- Gear that turns a cross tube carrying two propeller pods, driven by a servo.
- Datum: inner face of the side plate, measured inward along the tube.
- Mating pinion: brass, module 1, 40 teeth, 20° pressure angle, 5 mm wide, from 12.9 to 17.9 mm. Centre distance 40 mm; the ratio must be 1:1.
- Tube: 20 mm outside, ground to 19.97 mm for a sliding fit, 1 mm wall, with a 3 mm cross hole at 24 mm for a 3 × 24 mm spring pin.
- Torque: up to 3.2 N m either way. Travel 270° at 120°/s.
- It flies, so weight counts. No housing or oil bath; dry weather.
- One for each of 60 products a year.

Ratio and centre distance fix the teeth: module 1, 40 teeth, 40 mm pitch diameter. They are 7 mm wide, which overlaps the 5 mm pinion by about 1 mm on each side, so small errors in assembly don't shorten the contact.

At 3.2 N m the tooth force is 3.2/0.02 = 160 N. Over the 5 mm in mesh that bends the roots at 160/(5 × 0.39) = 82 MPa, easy for 7075-T6. Brass would weigh about 75 g instead of 25 g, and aluminium on a brass pinion avoids a pair of like metals.

A hub 26 mm across and 10 mm long carries the pin, clear of the teeth. The pin passes the torque at the tube's wall as 160 N on each side.

The blank is turned and bored in one chucking, then hobbed on a close-fitting arbor through its bore, so that teeth and bore share an axis, and cross-drilled.

The model, in CadQuery:

```python
"""Tilt wheel. z = 0 is the teeth's outer face, 12 mm in from the side plate's inner face; z runs inward along the tube."""

import math
import cadquery as cq

TUBE_D = 20
MODULE, TEETH, BACKLASH = 1, 40, 0.08
WHEEL_W = 7
HUB_D = 26
HUB_L = 10
PIN_D = 3


def sin(degrees):
    return math.sin(math.radians(degrees))


def cos(degrees):
    return math.cos(math.radians(degrees))


def polar(radius, degrees):
    return radius * cos(degrees), radius * sin(degrees)


def gear_outline():
    """Involute teeth of 20 degrees, the first on +x."""
    pitch = MODULE * TEETH / 2
    base, root, tip = pitch * cos(20), pitch - 1.25 * MODULE, pitch + MODULE

    def half(radius):
        roll = math.acos(base / max(radius, base))
        return math.degrees((math.pi * MODULE / 2 - BACKLASH) / 2 / pitch + math.tan(math.radians(20)) - math.radians(20) - math.tan(roll) + roll)

    teeth = cq.Workplane("XY").moveTo(*polar(root, -half(root)))
    for k in range(TEETH):
        at, step = 360 * k / TEETH, 360 / TEETH
        teeth = (
            teeth
            .threePointArc(polar(pitch, at - half(pitch)), polar(tip, at - half(tip)))
            .threePointArc(polar(tip, at), polar(tip, at + half(tip)))
            .threePointArc(polar(pitch, at + half(pitch)), polar(root, at + half(root)))
            .threePointArc(polar(root, at + step / 2), polar(root, at + step - half(root)))
        )
    return teeth.close()


hub = cq.Workplane("XY").circle(HUB_D / 2).extrude(WHEEL_W + HUB_L)
pin = (
    cq.Workplane("YZ", origin=(0, 0, WHEEL_W + HUB_L / 2))
    .circle(PIN_D / 2)
    .extrude(HUB_D, both=True)
)

wheel = (
    gear_outline()
    .extrude(WHEEL_W)
    .union(hub)
    .faces(">Z")
    .workplane(origin=(0, 0, 0))
    .hole(TUBE_D)
    .faces(">Z")
    .edges()
    .chamfer(0.4)
    .cut(pin)
)

result = wheel
```
